A driverless truck has a horizontal slot across its curved nose for an obstacle scanner, and this piece closes the back of the slot on one side of the scanner. The slot's floor and roof are 55 mm apart and reach inward to a radius of 1,068 mm about the nose's centre of curvature; the wall's front must lie at 1,080 mm, from 65 mm beside the centreline, where the scanner needs its opening, to the side plate at 465 mm, and it holds a warning lamp with an M8 stem, 14 mm long, at mid-height and 23.5° from straight ahead. Ballast begins at a radius of 1,060 mm, the wall carries no load but the lamp, and 80 are needed a year for left and right together.

With no load to carry, the wall only has to weld well and hold a thread. A strip of 5 mm S235 does both: the lamp's M8 gets four turns.

The strip is 55 mm high and fills the slot from floor to roof. It is rolled to 1,080 mm outside and spans 22°, about 416 mm along the arc. Its back lies at 1,075 mm, so floor and roof stand out 7 mm behind it as a landing for the weld. The lamp's stem ends at 1,066 mm, 6 mm ahead of the ballast.

The lamp hole sits 2° from the outer end and exactly at mid-height. Because of that, the strip turned upside down is the wall for the other side, and one cut and one rolling set-up cover both. It is laser cut flat, rolled, then tapped.

CAD program (CadQuery, mm):

```python
"""Slot wall. The origin lies not at the nose's centre but on the strip's end beside the scanner, at the front face's lower corner; there x runs along the strip, y inward and z up."""

import math
import cadquery as cq

HALF_WIDTH = 475
NOSE_R = 1150
BAND_T = 5
SLOT_Z = (150, 205)
SLOT_DEPTH = 70
SLOT_GAP = 65
SIDE_T = 10
INNER = HALF_WIDTH - SIDE_T
SLOT_R = NOSE_R - SLOT_DEPTH
SLOT_ANGLES = (math.degrees(math.asin(SLOT_GAP / SLOT_R)), math.degrees(math.asin(INNER / SLOT_R)))
LAMP_ANGLE = 23.5
LAMP_Z = sum(SLOT_Z) / 2


def on_wall(radius, angle):
    """A point on an arc round the nose's centre; angle 0 is the strip's end beside the scanner."""
    return radius * math.sin(math.radians(angle)), SLOT_R - radius * math.cos(math.radians(angle))


SWEEP = SLOT_ANGLES[1] - SLOT_ANGLES[0]
INNER_R = SLOT_R - BAND_T

lamp_hole = (
    cq.Workplane("XZ", origin=(0, 0, LAMP_Z - SLOT_Z[0]))
    .circle(4)
    .extrude(2 * BAND_T, both=True)
    .rotate((0, SLOT_R, 0), (0, SLOT_R, 1), LAMP_ANGLE - SLOT_ANGLES[0])
)

wall = (
    cq.Workplane("XY")
    .moveTo(0, 0)
    .threePointArc(on_wall(SLOT_R, SWEEP / 2), on_wall(SLOT_R, SWEEP))
    .lineTo(*on_wall(INNER_R, SWEEP))
    .threePointArc(on_wall(INNER_R, SWEEP / 2), (0, BAND_T))
    .close()
    .extrude(SLOT_Z[1] - SLOT_Z[0])
    .cut(lamp_hole)
)

result = wall
```
